We need the pin that carries the travel stop of a wheel's swing arm on a 120 kg indoor robot. It passes through two fork legs, each 6 mm thick, with outer faces 92.5 mm apart and 16 mm holes in line. Between the legs it carries a polyurethane tube of 16 mm bore, 25 mm outside and 79 mm long. The 10 mm thick arm strikes this tube midway.

Worst case is the whole robot on one wheel: 1,177 N at 200 mm from the arm's pivot, with the pin 101 mm from that pivot. Ignore any help from the spring, which makes 2.3 kN at mid-span.

A technician pulls the pin out from the outboard side to relax the suspension, so it must come out by hand after years over wet floors, yet never wander out by itself. 800 a year.

At mid-span, 2.3 kN over the 86.5 mm between leg centres bends the pin with 50 N m. At 15.92 mm diameter that is about 127 MPa, inside the yield of 303 stainless, roughly 205 MPa or more.

Stainless also settles the fit. It needs no plating, so the turned diameter stays 0.08 mm under the 16 mm holes and rust does not lock it in. 303 cuts freely on the lathe.

A head of 19.5 × 2 mm stops the pin at the outboard leg. At the other end a groove, 12 mm in diameter and 1.35 mm wide, takes a standard E-clip. It starts 92.8 mm from the head, 0.3 mm beyond the far leg, so the clip goes on freely and the groove lies outside the bent length. The pin ends at 98 mm with a 1 mm chamfer to find the second leg.

The model, in CadQuery:

```python
"""Buffer pin, one for each of the robot's two swing arms. With it out, its arm swings down until the spring is slack."""

import cadquery as cq

PIN_D = 16
FORK_WIDE = 92.5
PIN_PLAY, PIN_HEAD, PIN_GROOVE, PIN_LONG = 0.08, (19.5, 2), (12, 1.35, FORK_WIDE + 0.3), 98  # groove for a DIN 6799 clip

d, (groove, wide, z), end = PIN_D - PIN_PLAY, PIN_GROOVE, PIN_LONG
pin = (
    cq.Workplane("XY")
    .circle(d / 2)
    .extrude(end)
    .faces(">Z")
    .chamfer(1)
    .union(cq.Workplane("XY").circle(PIN_HEAD[0] / 2).extrude(-PIN_HEAD[1]))
    .cut(cq.Workplane("XY", origin=(0, 0, z)).circle(PIN_HEAD[0] / 2).circle(groove / 2).extrude(wide))
)

result = pin
```
